The floor of the first bay of a service walkway, 3.3 m up beside a gantry loader, must carry a technician with tools: 1.5 kN on a 200 mm square anywhere. Under it run two stringers 100 mm wide, 600 mm between centres, and cross ribs every 348 mm, all welded to it. From the bay's middle, fence posts stand at -820, 0 and 820 mm along the outer edge, with one more at -820 mm on the inner edge, on pads 100 mm square that are welded on top; the next bay's floor begins at 887 mm. Oil and coolant get on the surface, and twelve are needed each year.

A plain sheet on close ribs keeps dropped screws from falling through, which a grating would not.

Between ribs the 1.5 kN load gives about 1,500 x 0.348 / 8 = 65 N m. Spread over a 300 mm strip of 3 mm sheet, that is 145 MPa, within the 235 MPa yield of S235. A 2 mm sheet would reach about 325 MPa and stay bent.

The sheet is 750 mm wide: flush with the outer stringer, and 50 mm past the inner one. It is 1,765 mm long, so its end lies 12 mm beyond the outer posts' pads and 5 mm short of the next floor.

It is laser-cut with square corners, so that the toe boards close on them. Its edges and the tops of the boards are broken 0.3 mm, as hands and feet meet them. There are no holes, because ribs and pads are welded, and the posts are screwed into the pads. The finish is plain paint, which is slippery when oily, so the top coat still needs grit.

The fence panels begin 202 mm above the floor, so without a toe board a kicked tool could slide out beneath them and fall 3.3 m. Flats of 120 x 5 mm are therefore welded upright to the outside of sheet and stringers, along the outer edge and the fenced end at -882 mm, and stand 100 mm above the floor. They go on after the pads, as they would be in the torch's way.

The inner edge is open too: a sheet flush with the inner stringer would leave a gap of 65 mm to the loader's beam, and a tool could fall through. A board 100 mm high would be hit there by the loader's rams, which pass 62 mm above the floor. Instead, the sheet reaches 50 mm past the inner stringer, which leaves a gap of 15 mm. At that edge, a quarter of the loaded square stands on the overhang: 375 N x 0.025 m = 9.4 N m, or 31 MPa over 200 mm of sheet.

CAD program (CadQuery, mm):

```python
"""First deck."""

import cadquery as cq

EDGE_BREAK = 0.3  # on the cut edges that hands meet
length = 1765
DECK_W, DECK_T = 700, 3  # the width over both stringers
OVERHANG = 50  # past the inner stringer, toward the loader's beam
TOE_BOARD, TOE_H = (120, 5), 100  # flats welded on after the pads, and their height above the floor

end, outer, top = -length / 2, DECK_W / 2, DECK_T + TOE_H
high, thick = TOE_BOARD

floor = (
    cq.Workplane("XY", origin=(0, -OVERHANG / 2, 0))
    .box(length, DECK_W + OVERHANG, DECK_T, centered=(True, True, False))
    .faces("|Z")
    .edges()
    .chamfer(EDGE_BREAK)
)

# toe board along the outer edge
outer_board = cq.Workplane("XY", origin=(end, outer, top - high)).box(
    length, thick, high, centered=False
)

# toe board across the fenced end
end_board = cq.Workplane("XY", origin=(end - thick, -outer - OVERHANG, top - high)).box(
    thick, DECK_W + OVERHANG + thick, high, centered=False
)

floor = floor.union(outer_board).union(end_board)
result = floor.faces(">Z").edges().chamfer(EDGE_BREAK)
```
